- Wall between the contacts and the operating mechanism in the middle pole of a circuit breaker. It keeps arc gas off the mechanism.
- It leans 21.5° from upright, top forward. Its rear lies on four ribs of the moulded case, and its foot stands on a step in the lower two. Datum: that step, measured up the slope.
- The chamber is at least 121.3 wide here.
- The mechanism ends about 4 in front of the ribs' plane. Open contact fingers come within about 2 behind it.
- A rubber buffer closes the space about 57 up the slope.
- Two links pass through in the middle and swing as the breaker works. With the contacts open, their pin, 20 long, crosses the wall 3.7 above the step. A lug round the pin reaches 8.5 above its axis.
- It goes in from above, before the cover.
- 500 a year.

The wall must be thin, insulating, and open only where the links pass.

- **Material:** GPO-3 sheet, which stands brief arc heat and resists tracking. A flat blank cut from sheet needs no tool, which suits 500 a year. It is bonded to the case.
- **Thickness 2:** there are 4 mm between the ribs' plane and the mechanism, so 2 remain free.
- **Width 120.6:** about 0.4 clear on each side at the narrowest, enough to slide it in while leaving little path for gas.
- **Height 56:** it ends about 1 mm under the buffer, which closes the top.
- **Notch:** 21 wide, for a pin 20 long with 0.5 at each end. It is 19 deep: the lug reaches 3.7 + 8.5 = 12.2 above the step, and the other 6.8 leave room for the links' swing. It is open at the foot, so the sheet drops in over links that are already fitted.
- The notch has 3 mm corner radii and the outline 1 mm.

The model, in build123d:

```python
"""Partition. Origin: middle of the top edge, on the front face. z runs up the slope and y to the rear, so the foot, which stands on the step, is at z = -56."""

import math
from build123d import *

PARTITION = (120.6, 2, 56)
PARTITION_SLOT = (21, 19)
O = (0, 0)


def outline(*corners):
    """A polygon; a third number rounds that corner."""
    stations = []
    for k, corner in enumerate(corners):
        here = Vector(*corner[:2])
        if len(corner) == 2:
            stations.append([here])
            continue
        a, b = ((Vector(*corners[n % len(corners)][:2]) - here).normalized() for n in (k - 1, k + 1))
        half, r = math.radians(a.get_angle(b)) / 2, corner[2]
        stations.append([here + a * (r / math.tan(half)), here + (a + b).normalized() * (r / math.sin(half) - r), here + b * (r / math.tan(half))])
    edges = []
    for this, following in zip(stations, stations[1:] + stations[:1]):
        if len(this) == 3:
            edges.append(Edge.make_three_point_arc(*this))
        if (this[-1] - following[0]).length > 1e-6:
            edges.append(Edge.make_line(this[-1], following[0]))
    face = Face(Wire(edges))
    return face if face.normal_at().Z > 0 else outline(*corners[::-1])


def span(u0, u1, v0, v1, r=0):
    return outline(*[(u, v, r) if r else (u, v) for u, v in ((u0, v0), (u1, v0), (u1, v1), (u0, v1))])


def rect(w, h, at=O, r=0):
    return span(at[0] - w / 2, at[0] + w / 2, at[1] - h / 2, at[1] + h / 2, r)


def pad(across, start, end, *sketches, taper=0, mode=Mode.ADD):
    """Extrudes sketches from start to end; with a taper they narrow toward the end."""
    plane, sense = {"x": (Plane.YZ, 1), "y": (Plane.XZ, -1), "z": (Plane.XY, 1)}[across]
    plane, amount = plane.offset(sense * start), sense * (end - start)
    if not taper:
        return extrude([plane * s for s in sketches], amount, dir=plane.z_dir, mode=mode)
    drafted = [extrude(s, abs(amount), taper=taper, mode=Mode.PRIVATE) for s in sketches]
    return add([plane * (s if amount > 0 else s.mirror(Plane.XY)) for s in drafted], mode=mode)


def cut(across, start, end, *sketches, taper=0):
    pad(across, start, end, *sketches, taper=taper, mode=Mode.SUBTRACT)


(w, t, length), (gap, deep) = PARTITION, PARTITION_SLOT
with BuildPart() as sheet:  # walls the middle pole's contacts off from the mechanism; the links pass through its slot
    pad("y", 0, t, span(-w / 2, w / 2, -length, 0, 1))
    cut("y", 0, t, rect(gap, 2 * deep, (0, -length), 3))

result = sheet.part
```
